Two long, light shafts carry motor torque through a robot's forearm, each made from a steel tube 32 mm outside and 28 mm inside. This part ends the tube: 1,200 a year. On its free end sits a coupling with a 19 mm bore, 30 mm long, driven by a 6 x 6 x 25 mm key. The torque reaches 27 N m either way, at up to about 3,470 rpm, so the journal has to run true with a tube almost a metre long.

At 27 N m the 19 mm journal sees only 20 MPa in torsion, so strength is no issue; running true is. I choose S355 because it welds readily to the tube.

The hub is turned from both ends. A spigot 30 mm long fits the tube's bore with 0.04 mm play and keeps the two in line during welding. A collar of the tube's own diameter, 32 mm, butts against its end. It is 6 mm wide and keeps the weld off the journal.

A 4 mm vent runs along the hub's whole axis. With a solid hub at each end the tube would be shut, and the air heated by the last weld would blow out through the molten seam and leave pores. The vent is drilled 33 mm deep from each end; it takes well under 1% of the journal's strength in torsion.

The journal is 30 mm long, as the coupling asks, with its key seat milled 3.5 mm deep. The key presses with about 60 MPa. Welding pulls the parts a little out of line, so the journal is ground last, true to the finished tube.

The model, in build123d:

```python
"""Shaft hub."""

import math
from functools import cache
from typing import NamedTuple
from build123d import *

LEAD_IN = 0.8
SLIP = 0.04  # play of a pilot, off the spigot
KEYWAY = {4: (4, 2.5, 1.8), 6: (6, 3.5, 2.8), 10: (8, 5, 3.3)}  # DIN 6885 by width: height, depth in shaft, depth in hub


class Motor(NamedTuple):
    """A servomotor; the shaft points to -z from the flange face."""
    square: float
    length: float
    flange: float
    spigot: float
    bolts: tuple  # circle, count, thread
    shaft: tuple  # diameter, length
    key: tuple  # width, length
    journal: tuple  # bore, outside and width of its bearings
    air_gap: tuple  # diameter, length
    cap: float  # height of the cap over the shaft's rear end
    kg: float


WRIST_MOTOR = Motor(126, 225, 12, 110, (145, 4, 8), (19, 40), (6, 25), (20, 47, 14), (68, 90), 20, 10)
DRIVE_TUBE_D, DRIVE_TUBE_WALL, HUB_L, HUB_COLLAR, HUB_SPIGOT = 32, 2, 30, 6, 30
HUB_VENT = 4  # lets the heated air out of the tube while the last seam is welded
UP = (0, 0, 1)
FRONT = (1, 0, 0)


def turned(profile, relief=None):
    """The solid that a half section of (radius, z) points sweeps about z; the corners in a thread's relief are rounded."""
    with BuildPart() as part:
        with BuildSketch(Plane.XZ) as half:
            Polygon(*profile, align=None)
            if relief:
                fillet([v for v in half.vertices() if math.isclose(2 * v.X, relief[0])], relief[2])
        revolve(axis=Axis.Z)
    return part.part


def stepped(*steps, bore=0, edge=LEAD_IN):
    """Half section of a shaft from z, d, z, d, ..., z, with both ends chamfered."""
    zs, rs = steps[::2], [d / 2 for d in steps[1::2]]
    side = [(r, z) for r, a, b in zip(rs, zs, zs[1:]) for z in (a, b)]
    return [(bore / 2, zs[0]), (rs[0] - edge, zs[0]), (rs[0], zs[0] + edge), *side[1:-1], (rs[-1], zs[-1] - edge), (rs[-1] - edge, zs[-1]), (bore / 2, zs[-1])]


class Keyseat(NamedTuple):
    """A DIN 6885 key and its seat, on the +x side of a shaft along z. A square-ended key (form B) bears over its whole length."""
    shaft: float
    width: float
    length: float
    z: float
    square: bool = False

    def place(self):
        return Plane((self.shaft / 2 - KEYWAY[self.width][1], 0, self.z), x_dir=UP, z_dir=FRONT).location

    def key(self):
        return self.place() * make_key(self.width, self.length, self.square)

    def overall(self):
        return self.length + self.width * self.square

    def slot(self):
        return self.place() * make_key(self.width, self.overall())


@cache
def make_key(width, length, square=False):
    with BuildPart() as key:
        with BuildSketch():
            (Rectangle if square else SlotOverall)(length, width)
        extrude(amount=KEYWAY[width][0])
    return key.part


SHAFT_HUB = stepped(0, WRIST_MOTOR.shaft[0], HUB_L, DRIVE_TUBE_D, HUB_L + HUB_COLLAR, DRIVE_TUBE_D - 2 * DRIVE_TUBE_WALL - SLIP, HUB_L + HUB_COLLAR + HUB_SPIGOT, bore=HUB_VENT)
HUB_KEY = Keyseat(WRIST_MOTOR.shaft[0], *WRIST_MOTOR.key, HUB_L / 2)
profile = SHAFT_HUB
keys = [HUB_KEY]

with BuildPart() as shaft:
    add(turned(profile))
    add([seat.slot() for seat in keys], mode=Mode.SUBTRACT)

result = shaft.part
```
